The whole hand of a small robot arm hangs on one servo horn. This piece joins that horn to the palm, which lies square to it.

Datum: the wrist axis, with x across the hand and y up.

- Horn: hub 7.2 mm across, 3 mm deep below its two arms. These lie along x, with 1.7 mm tapping screws at x = ±13.5.
- Palm: 3 mm thick and 39.4 mm wide, underside at y = 11. It has two slots of 7.9 × 3.3 mm at x = ±13 and takes an M3 screw at x = 0, 0.5 mm ahead of this piece's middle, which reaches 5.5 mm below its underside.
- Loads: 0.18 N m of roll, a steady 0.025 N m from the overhanging hand and cube, and 0.24 N m tipping the palm up when a finger hits the table.
- Everything must unscrew.
- Quantity: 3,000 a year.

Hub depth and palm slots both call for a 3 mm plate, and I laser-cut it from acrylic. It is as wide as the palm, 39.4 mm, and 22 mm high.

The double horn carries the roll on screws 27 mm apart, so each takes 180/27 = 6.7 N. Their holes are 2.2 mm, and the hub's is 7.4. Two 3 mm holes lie over the horn's inner screw places and stay empty.

Two tabs, 7.6 mm wide, go up into the palm. The screw between them needs a nut, held in a T-shaped slot cut from the top edge. The screw reaches 5.5 mm down, and the hub's hole begins 7.3 mm below the edge. A slot 6 mm deep clears the screw by half a millimetre and leaves a 1.3 mm web above the hole. A blow tips the palm about this plate's rear edge, 2 mm from the screw: 240/2 = 120 N, to be tested.

CAD program (FreeCAD, mm):

```python
"""Wrist horn plate."""

import math

import FreeCAD as App
import Part
from FreeCAD import Vector

SHEET = 3  # extruded, within 0.15
LEAD_IN = 0.3  # chamfer on the tabs' ends
M3_HOLE = 3.2
CORNER_R = 2
T_SLOT_DEPTH = 7
NUT_POCKET = (5.7, 2.6)  # holds an ISO 4032 M3 nut by its flats
NUT_SEAT = 2  # from a plate's edge to the face that its nut bears on
GAP = 39.4  # width of this plate and of the palm
HORN_HUB_D = 7.2
HORN_HOLES = (6, 8.5, 11, 13.5, 16)  # from the axis, as moulded in each of the horn's arms
HUB_HOLE = HORN_HUB_D + 0.2
TAPPING_HOLE = 2.2
SPARE_HORN_HOLE = 3
INNER_SCREW, OUTER_SCREW = HORN_HOLES[1::2]
HORN_PLATE_H = 22
HORN_PLATE_T_SLOT = 6
PALM_TAB, PALM_TAB_AT = 7.6, 13


def tabs(width, pitch):
    """Two tabs, one sheet long, that stand on a plate's edge and point along +x."""
    pair = []
    for y in (-pitch / 2, pitch / 2):
        low, high = y - width / 2, y + width / 2
        outline = Part.makePolygon([
            Vector(0, low, 0),
            Vector(SHEET - LEAD_IN, low, 0),
            Vector(SHEET, low + LEAD_IN, 0),
            Vector(SHEET, high - LEAD_IN, 0),
            Vector(SHEET - LEAD_IN, high, 0),
            Vector(0, high, 0),
            Vector(0, low, 0),
        ])
        pair.append(Part.Face(outline).extrude(Vector(0, 0, SHEET)))
    return Part.makeCompound(pair)


def t_slot(depth=T_SLOT_DEPTH):
    """Way for an M3 screw, from a plate's edge along +x, crossed by the pocket for its nut."""
    slot = Part.makeBox(depth, M3_HOLE, SHEET, Vector(0, -M3_HOLE / 2, 0))
    pocket = Part.makeBox(NUT_POCKET[1], NUT_POCKET[0], SHEET, Vector(NUT_SEAT, -NUT_POCKET[0] / 2, 0))
    return slot.fuse(pocket).removeSplitter()


def horn_seat(arms):
    """Holes for a horn's hub, at the origin, and for its two screws: both in a single arm, one in each of two."""
    seat = [Part.makeCylinder(HUB_HOLE / 2, SHEET)]
    inner_hole = TAPPING_HOLE if arms == 1 else SPARE_HORN_HOLE
    for i in range(arms):
        angle = 2 * math.pi * i / arms
        along = Vector(math.cos(angle), math.sin(angle), 0)
        seat.append(Part.makeCylinder(TAPPING_HOLE / 2, SHEET, along * OUTER_SCREW))
        seat.append(Part.makeCylinder(inner_hole / 2, SHEET, along * INNER_SCREW))
    return Part.makeCompound(seat)


plate = Part.makeBox(GAP, HORN_PLATE_H, SHEET, Vector(-GAP / 2, -HORN_PLATE_H / 2, 0))
corners = [e for e in plate.Edges if e.BoundBox.ZLength > SHEET / 2 and e.CenterOfMass.y < 0]
plate = plate.makeFillet(CORNER_R, corners)

top = Vector(0, HORN_PLATE_H / 2, 0)
outward = App.Placement(top, App.Rotation(Vector(0, 0, 1), 90))
inward = App.Placement(top, App.Rotation(Vector(0, 0, 1), -90))
plate = plate.fuse(tabs(PALM_TAB, 2 * PALM_TAB_AT).transformed(outward.toMatrix()))
plate = plate.cut(t_slot(HORN_PLATE_T_SLOT).transformed(inward.toMatrix()))
plate = plate.cut(horn_seat(2))

result = plate.removeSplitter()
Part.show(result)
```
